Inside each end of a drum's plywood shell, a ring stiffens the edge that the drumhead is stretched over. The shell's bore is 392 mm and its wall 5 mm. Measured from the shell's end, a 45 degree bevel takes up the first 2 mm of the bore, and the washers of the nearest screws begin at 49.5 mm. The film lies flat across the end and must touch only the shell's crest, not this ring. The head presses on that crest with 2,400 N, shared among eight pulling points. Two go into every drum, so 10,000 are needed a year.

Laminated plywood matches the shell, so the two move together with damp and glue well. The ring is 5 mm thick. Glued in, it doubles the wall to 10 mm, which makes that band about eight times as stiff in bending (thickness cubed).

It is 25 mm wide. Set 2 mm below the shell's end, it finishes at 27 mm, well clear of the screw washers. The outside is 391.8 mm, which leaves 0.1 mm a side for glue in the 392 mm bore.

The inner top corner is routed off at 45 degrees by 4.5 mm, so that the ring falls away from the film much as the shell's own bevel does. A 0.5 mm land is left at the outside, because a feather edge in plywood would break before it was glued.

The model, in CadQuery:

```python
"""Reinforcing ring. z = 0 is its square end, 27 mm in from the shell's end; the bevelled end, at z = 25, faces the film."""

import cadquery as cq

DRUM_R = 201.5
WRAP_T = 0.5
WALL = 5
SHELL_R = DRUM_R - WRAP_T
BORE_R = SHELL_R - WALL
RING_W, RING_T, RING_LAND, GLUE_LINE = 25, 5, 0.5, 0.1  # reinforcing rings, scarfed to fit the bore
RING_R = BORE_R - GLUE_LINE

ring = (  # its bevel carries the shell's on
    cq.Workplane("XY")
    .circle(RING_R)
    .circle(RING_R - RING_T)
    .extrude(RING_W)
    .faces(">Z")
    .edges(cq.selectors.RadiusNthSelector(0))
    .chamfer(RING_T - RING_LAND)
)

result = ring
```
